This plate stays on the drone, and a camera gimbal hangs from it on four rubber mounts. Positions are from the plate's centre, x across the drone.

- Drone side: M2.5 screws on a 25 mm square, into a pad 36 mm square and 3 mm high. Older frames use two M2.5 screws at x = ±25, y = 0 instead.
- Rubber mounts at x = ±25, y = ±12.3. Each has a neck 5.4 mm across and 1.7 mm long, between a 9.2 mm body and an 8.6 mm lip. The lip lies on the drone side.
- Load: 113 g at 3 g, shared by the four mounts.
- Room: 65 × 60 mm.
- Outdoor use in dry weather, up to 40 °C.
- 20,000 a year.

Everything here is a flat pattern of holes, so at 20,000 a year the plate is stamped from 5052-H32 strip, then tumbled and anodised black.

It is 1.2 mm thick, which leaves 0.5 mm free along each rubber neck. Strength does not decide it. Two mounts pull 1.7 N at 12.5 mm from the screws, and the section there, less its holes, is 33.8 mm wide: 21 / (33.8 × 1.2² / 6) = 2.6 MPa.

The outline is 58.6 × 42.8 mm, with rounded corners, and leaves 1.6 mm of metal between each eye and the plate's end. The eyes are 5.4 mm, to match the necks, and a 1.2 mm slot opens each to the end of the plate. Six 2.7 mm holes take the M2.5 screws: four on the square and two on the centre line, so one plate fits both kinds of frame.

CAD program (OpenSCAD, mm):

```openscad
// Airframe plate.

$fn = 96;

PLATE_T = 1.2;
PLATE_CORNERS = [[16.2, 19.6], [19, 21.4], [25.4, 21.4], [29.3, 15.2]];
PLATE_RADII = [3, 3, 6, 4];
DAMPER_AT = [25, 12.3];
EYE_D = 5.4;
EYE_SLOT = 1.2;
MOUNT_PITCH = 25;
MOUNT_HOLE = 2.7;

function reversed(list) = [for (i = [len(list) - 1 : -1 : 0]) list[i]];

// A quarter of an outline, counter-clockwise from the x axis, mirrored into the whole.
function four_ways(points) =
    let (half = concat(points, [for (p = reversed(points)) [-p.x, p.y]]))
    concat(half, -half);

// The arc of radius r that rounds corner p between its neighbours a and b.
function corner_arc(a, p, b, r) =
    let (
        u = (a - p) / norm(a - p),
        v = (b - p) / norm(b - p),
        half = acos(u * v) / 2,
        centre = p + (u + v) / norm(u + v) * r / sin(half),
        from = p + u * r / tan(half) - centre,
        start = atan2(from.y, from.x),
        sweep = sign(cross(p - a, b - p)) * (180 - 2 * half),
        steps = ceil($fn * abs(sweep) / 360)
    )
    [for (i = [0 : steps]) centre + r * [cos(start + sweep * i / steps), sin(start + sweep * i / steps)]];

// A polygon with a radius at each corner; 0 leaves it sharp.
module rounded(points, radii) {
    n = len(points);
    polygon([
        for (i = [0 : n - 1])
            each radii[i] > 0
                ? corner_arc(points[(i + n - 1) % n], points[i], points[(i + 1) % n], radii[i])
                : [points[i]]
    ]);
}

module plate_outline() {
    half_radii = concat(reversed(PLATE_RADII), PLATE_RADII);
    rounded(four_ways(reversed(PLATE_CORNERS)), concat(half_radii, half_radii));
}

// A damper eye, open towards +x.
module eye() {
    circle(d = EYE_D);
    translate([0, -EYE_SLOT / 2])
        square([EYE_D, EYE_SLOT]);
}

module plate_blank() {
    difference() {
        plate_outline();
        for (mx = [0, 1], my = [0, 1])
            mirror([mx, 0]) mirror([0, my]) {
                translate(DAMPER_AT)
                    eye();
                translate([MOUNT_PITCH / 2, MOUNT_PITCH / 2])  // M2.5 on a 25 square
                    circle(d = MOUNT_HOLE);
            }
        for (x = [-1, 1] * DAMPER_AT.x)
            translate([x, 0])
                circle(d = MOUNT_HOLE);
    }
}

linear_extrude(PLATE_T)
    plate_blank();
```
